A small pilot burner for natural gas needs a passage in which its jet draws in air and mixes with it. The burner's box is 90 mm from front to back, of 1.5 mm sheet; the passage enters its front wall on an axis 29 mm below the top. A tile support inside has its underside 14.5 mm below the top, and the box's floor is 50.5 mm down. The 1.05 mm jet sits on the same axis, its face 17.5 mm in front of the wall, and passes 0.034 l/s of gas, which wants about 11.5 times as much air. Demand is 1,200 a year.

Gas and air together come to 0.034 x 12.5 = 0.42 l/s. A bore of 16 mm carries that at about 2 m/s, slow enough for a small jet to drive. So I take stock 304 tube of 18 x 1 mm, sawn to length and tumbled to clear the burrs from the mouth.

The outside diameter leaves 5.5 mm to the tile support above and 12.5 mm to the floor below. At 70 mm, the tube is more than four bores long, which gives the gas and air a length to mix in. It stands 3 mm out of the front wall, enough edge for a weld, and leaves 14.5 mm open in front of the jet for air. Its inner end stops 21.5 mm short of the rear wall, so the mixture can turn and rise to the tile.

CAD program (CadQuery, mm):

```python
"""Pilot mixer, drawn upright: z runs along the tube's axis, from the mouth that faces the jet (z = 0) into the burner's box."""

import cadquery as cq

PILOT = (140, 90, 52, 18, 70, 29)
TUBE_WALL = 1

d = PILOT[3]
wall = TUBE_WALL
length = PILOT[4]

result = cq.Workplane("XY").circle(d / 2).circle(d / 2 - wall).extrude(length)
```
